If power fails, a firefighter in thick gloves aims a robot's water cannon by turning two worm shafts. Each shaft needs a wheel.

From the cross pin's axis, z = 0, outward positive:
- The shaft is 12 mm in diameter and ends at z 14. A 4 mm spring pin, 24 mm long, passes across it at z 0.
- Torque: up to 5 N m.
- One wheel of the two also gets a revolving grip, 50 mm long, on an M6 screw, for fast turning. Both wheels should be the same piece.
- Room: 140 mm across, and from z -45 outward.
- Water, heat, knocks; no sharp edges.
- 200 a year.

Gloved hands want a thick, round rim. I make it 16 mm thick and 122 mm across, inside the 140 mm allowed. At a radius of 53 mm, 5 N m asks for 94 N, which one hand can give.

Rim, spoke and hub are one sand casting in A356. Bending and welding a rim would take more work, and the cast surface is smooth to hold once painted. The mould parts at the middle of the rim, and the single cross spoke, 20 mm wide and 10 thick, tapers both ways from there.

The rim stands 12 mm outward of the pin, which gives fingers room behind it. The hub runs from z -14 to z 20, so it surrounds the shaft's end, and is bored 12 mm with a 4 mm cross hole. The spoke is turned 8° from the pin.

Left square, the spoke's four long edges and the outer mouth of the bore would be sharp, and the brief allows no sharp edges. So the pattern has a 2 mm radius along those edges, and the bore a 1 mm chamfer at its mouth.

An M6 thread in the spoke, 37 mm from the axis, takes the revolving grip. Both wheels have it, so there is one pattern and one spare.

The part in CadQuery (millimetres):

```python
"""Handwheel."""

from math import cos, radians, sin
import cadquery as cq


def polar(radius, angle, centre=(0, 0)):
    return centre[0] + radius * cos(radians(angle)), centre[1] + radius * sin(radians(angle))


HANDWHEEL_D, HANDWHEEL_RIM, HANDWHEEL_HUB, CRANK_R = 122, 16, 28, 45

HANDWHEEL_RISE, HANDWHEEL_TURN = 12, 8  # the rim stands beyond the cross pin; the spoke's angle from it


def handwheel_casting():
    """Its origin is the cross pin, which lies along x; it parts at the middle of the rim."""
    rim = (HANDWHEEL_D - HANDWHEEL_RIM) / 2
    # rim and hub are turned, so that their seams lie clear of the spoke
    wheel = (
        cq.Workplane("YZ")
        .moveTo(rim, HANDWHEEL_RISE)
        .circle(HANDWHEEL_RIM / 2)
        .revolve(360, (0, 0, 0), (0, 1, 0))
    )
    # its end view: 5 degrees of draft, and round edges for the hand
    spoke = (
        cq.Workplane("YZ", origin=(-rim, 0, 0))
        .polyline([(-10, 0), (-9.56, -5), (9.56, -5), (10, 0), (9.56, 5), (-9.56, 5)])
        .close()
        .extrude(2 * rim)
        .edges("|X and (>Z or <Z)")
        .fillet(2)
        .rotate((0, 0, 0), (0, 0, 1), HANDWHEEL_TURN)
        .translate((0, 0, HANDWHEEL_RISE))
    )
    hub = (
        cq.Workplane("YZ")
        .polyline([
            (0, -HANDWHEEL_HUB / 2),
            (12, -HANDWHEEL_HUB / 2),
            (13.5, HANDWHEEL_RISE),
            (13, HANDWHEEL_RISE + 8),
            (0, HANDWHEEL_RISE + 8),
        ])
        .close()
        .revolve(360, (0, 0, 0), (0, 1, 0))
        .faces("<Z").edges().fillet(1.5)
        .faces(">Z").edges().fillet(2)
    )
    return wheel.union(spoke).union(hub)


CRANK = polar(CRANK_R - 8, HANDWHEEL_TURN)


def make_handwheel():
    pin = cq.Workplane("YZ", origin=(-14, 0, 0)).circle(4 / 2).extrude(28)
    crank = cq.Workplane("XY", origin=(0, 0, HANDWHEEL_RISE + 5)).moveTo(*CRANK).circle(6 / 2).extrude(-10)
    return (
        handwheel_casting()
        .faces(">Z").workplane(origin=(0, 0, HANDWHEEL_RISE + 8))
        .cskHole(12, 14, 90)  # the bore, with a 1 mm chamfer at its outer mouth
        .cut(pin)
        .cut(crank)
    )


result = make_handwheel()
```
